A crop-spraying drone has its nozzles at the ends of light tubular bars. Each nozzle needs a seat at a bar's end. The liquid comes by its own hose from above, so the bar stays dry. Take the nozzle's vertical axis, at the height of the bar's axis, as datum.

- Bar: level tube, 20 outside and 18 inside, cut square 17 from the nozzle's axis.
- Nozzle body: M10 x 1 stud pointing up, 10.5 long above a 19 mm flange whose face is 1.5 below the datum.
- Hose elbow: screws onto the stud from above, 16 across flats.
- Quarter-turn cap: 23 across, starting 7 below, with a grip 34 long and 6 wide from 8 below; a gloved hand turns it.
- A crop stem may push the tip, 27 below, with 20 N.
- Pesticides, sun, vibration. 64,000 a year.

The seat has to lie flat between flange and elbow, and the bar's end has to be closed. One small moulding in PA6-GF30 does both.

The seat is a plate 28 x 19 and 3 thick with a 10.3 hole. The stud passes through and the elbow clamps it, so the plastic needs no thread. A 20 N push at the tip bends the plate beside the flange with 20 x 27 = 540 N mm; on 19 x 3² / 6 = 28.5 mm³ that is 19 MPa.

A plug of 17.7 enters the bar for 19 mm, with 0.15 all round for adhesive, and a collar of 20 stops it flush with the tube. The collar starts behind a cone, which clears the cap's round body. With the plate level with the bar's axis, the cap's grip would meet the collar after about 60° of its quarter turn, and tips couldn't be changed on the bar. So the plate and its hole sit 3 lower, and nozzle, cap and elbow go down with them, 3 below the heights in the brief: the grip starts 11 below the datum and passes 1 under the collar and the bar, which reach 10 below. The tip stays 27 below the plate's middle, so a push bends the plate no harder. The elbow's hose arm, whose underside comes down from 13.5 to 10.5 above, still clears the bar by 0.5.

A slide cores the plug from its open end and leaves walls of about 2.5, close to the plate's 3, which avoids sink marks. The blind end keeps liquid out of the bar.

The model, in CadQuery:

```python
"""Nozzle holder."""

import cadquery as cq

BAR_D = 20
SPRAY_WALL = 1
NOZZLE_NECK = 17
SEAT_Z = -3  # the plate's middle: the cap's grip turns under the collar and the bar

plug = BAR_D / 2 - SPRAY_WALL - 0.15

plate = (
    cq.Workplane("XY", origin=(-3, 0, SEAT_Z))
    .box(28, 19, 3)
    .edges("|Z")
    .fillet(7)
    .faces(">Z")
    .workplane(origin=(0, 0, 0))
    .hole(10.3)
)

spigot = (
    cq.Workplane("XZ")
    .polyline([
        (-11.5, 0), (-11.5, 6), (-14.5, BAR_D / 2), (-NOZZLE_NECK, BAR_D / 2), (-NOZZLE_NECK, plug),
        (-35, plug), (-36, plug - 0.6), (-36, 6.5), (-15, 6.1), (-14.5, 0),
    ])
    .close()
    .revolve(360, (0, 0, 0), (1, 0, 0))
)

holder = plate.union(spigot)

result = holder
```
